- Closes the top of the sheet steel hood over a tilting table's motor and valves. Hood and machine together must reach IP65.
- Datum: the hood's outer front left corner, x to the right, y to the back, at the level of the wall's top edge.
- Hood wall: 1.5 mm sheet, outer bends of 3 mm radius, but 1.5 mm at the inward bend at (94, 148). Its outside runs from (0, 0) to (128, 0), (128, 126), (94, 148) and (94, 215.5), then left along the back.
- On the left the hood has no wall behind y = 26. There a cast adapter offers a flat land, level with the wall's edge. It reaches from x = 12 to a slanted crest, which runs from (0, 17) to (-29, 210). Beyond the crest the casting falls away.
- The motor ends 34 mm below; 50 mm above are free.
- The hood comes off for service, so the joint to the casting must open.
- Coolant jets, chips, a leaning hand.
- 200 hoods a year, one top each.

Two different joints decide this sheet: a permanent one to the hood's wall and one to the casting that can be opened.

- **At the wall** the sheet lies on the top edge and follows its outside, with 3 mm corners. At the inward bend this leaves it 0.2 mm proud. It is welded to the wall and dressed flush, which takes this off. At 1.5 mm it is as thick as the wall, so both edges melt alike.
- **At the casting** it runs on to the crest. This gives a lap between 13 and 41 mm wide, which is bedded in liquid gasket. An edge that stopped at the hood's left side would leave only 12 mm.
- **In between** it is flat and has no holes, so no screw or fitting in the top has to be sealed.

It is laser cut from DC01, which welds well, then deburred. After welding it is painted with the hood.

The part in FreeCAD (millimetres):

```python
"""Hood top. It lies on the adapter's flat land, as far as the crest. The brief's datum is at (193, 4, 285.5) here."""

import FreeCAD as App
import Part
from FreeCAD import Vector
from math import atan2, radians, tan

ADAPTER_FRONT = 4
ADAPTER_BACK = 214
NECK_Y = 21
NECK_SKEW = 8.5
CASE_X = 287
HOOD_LEFT = 193
HOOD_RIGHT = 321
HOOD_TOP = 287
HOOD_JOG = (130, 152)
HOOD_LAP_Y = 30
SHEET = 1.5
BEND_R = 1.5
PANEL_T = 4


def prism(z, outline, amount, radius=0):
    points = [Vector(x, y, z) for x, y in outline]
    solid = Part.Face(Part.makePolygon(points + points[:1])).extrude(Vector(0, 0, amount))
    if radius:
        upright = [e for e in solid.Edges if e.BoundBox.ZLength > amount / 2]
        solid = solid.makeFillet(radius, upright)
    return solid


def hood_outline(inset=0):
    """The hood from above, from the end of its left wall round to its back."""
    left, right, front, side = HOOD_LEFT + inset, HOOD_RIGHT - inset, ADAPTER_FRONT + inset, CASE_X - inset
    back, mitre = ADAPTER_BACK + PANEL_T + SHEET - inset, inset * tan(atan2(HOOD_RIGHT - CASE_X, HOOD_JOG[1] - HOOD_JOG[0]) / 2)
    return [(left, HOOD_LAP_Y), (left, front), (right, front), (right, HOOD_JOG[0] - mitre),
            (side, HOOD_JOG[1] - mitre), (side, back), (CASE_X - 20, back)]


*outline, (_, back) = hood_outline()[1:]
crest = [(HOOD_LEFT - (back - NECK_Y) * tan(radians(NECK_SKEW)), back), (HOOD_LEFT, NECK_Y)]
top = prism(HOOD_TOP - SHEET, outline + crest, SHEET, radius=BEND_R + SHEET)

result = top
Part.show(result)
```
